- Job: carry the sea's thrust from a pump piston to the ball nut that moves it, inside a dry hull.
- Datum: the face that seats in the piston.
- At 0 mm: a 32.1 mm recess, 2 mm deep, centres the part. An M10 stud enters by 15.2 mm and clamps the piston.
- At 133.5 mm: a 10 mm yoke, then the ball nut's 58 mm flange. Four M6 screws on a 47 mm circle pass through both and reach 10 mm further.
- The nut's 36 mm body reaches back to 102.5 mm. The 20 mm screw reaches 21 mm at full retraction.
- Room: 79 mm diameter up to 44 mm, then 95 mm up to 54 mm, and 78 mm behind that, since the rod draws back between two battery packs.
- Load: 12.7 kN compression, 15.8 kN at the drive's limit.
- Needed: 40 a year.

The rod has to swallow the screw, so it is a tube for most of its length. A 22 mm bore clears the 20 mm screw by 1 mm all round and keeps its full width to 19 mm from the front face, 2 mm beyond the screw's furthest reach.

With 32 mm outside, the section is 424 mm². At 15.8 kN that is 37 MPa, which 6061-T6 carries easily. The solid end left in front takes the M10 thread.

At the back the stem widens in a cone to 58 mm, to match the nut's flange and give the four M6 threads metal. A 36.2 mm socket, 33 mm deep, clears the nut's body by 2 mm at its end. Apart from the M6 holes, every surface is round about one axis, so it is turned from bar: socket and deep bore first, then the stem.

The part in CadQuery (millimetres):

```python
"""Piston rod."""

import math
import cadquery as cq


def polar(r, angle):
    return r * math.cos(math.radians(angle)), r * math.sin(math.radians(angle))


def ring_of(r, count, first=0):
    return [polar(r, first + k * 360 / count) for k in range(count)]


ROD_D = 32
ROD_L = 133.5
ROD_THREAD = 16
YOKE_T = 10
NUT_D = 36
NUT_L = 51
NUT_FLANGE_D = 58
NUT_FLANGE = 10
SCREW_D = 20
NUT_SCREWS = ring_of(23.5, 4)
COARSE = {3: 0.5, 4: 0.7, 5: 0.8, 6: 1, 8: 1.25, 10: 1.5}
POINT = math.tan(math.radians(31))  # of a 118 degree drill


def turn(*points):
    """Revolves an outline (x, r) about X."""
    return cq.Workplane("XY").polyline(points).close().revolve(360, (0, 0, 0), (1, 0, 0))


def tapped_hole(size, depth):
    """A blind tapped hole that enters at the origin along -X and ends in the drill's point."""
    pitch = COARSE[size]
    core, floor = (size - pitch) / 2, depth + 2.5 * pitch
    return turn(
        (0, 0),
        (0, size / 2),
        (-depth, size / 2),
        (-depth, core),
        (-floor, core),
        (-floor - core * POINT, 0),
    )


seat, socket = NUT_D / 2 + 0.1, NUT_L - NUT_FLANGE - YOKE_T + 2

# Turned body with the nut's socket
rod = turn(
    (0, 0),
    (0, ROD_D / 2 - 0.6),
    (0.6, ROD_D / 2),
    (86, ROD_D / 2),
    (99, NUT_FLANGE_D / 2),
    (ROD_L - 0.5, NUT_FLANGE_D / 2),
    (ROD_L, NUT_FLANGE_D / 2 - 0.5),
    (ROD_L, seat + 0.5),
    (ROD_L - 0.5, seat),
    (ROD_L - socket, seat),
    (ROD_L - socket, 0),
)

# Clearance bore for the screw
bore_r, bore_end = (SCREW_D + 2) / 2, ROD_THREAD + 3
rod = rod.cut(turn((ROD_L, 0), (ROD_L, bore_r), (bore_end, bore_r), (bore_end - bore_r * POINT, 0)))

# Thread at the fore end, open to the bore
rod = rod.cut(cq.Workplane("YZ").circle(10 / 2).extrude(ROD_THREAD + 1))

# Tapped holes for the nut's screws
screw_hole = tapped_hole(6, 12)
for y, z in NUT_SCREWS:
    rod = rod.cut(screw_hole.translate((ROD_L, y, z)))

result = rod
```
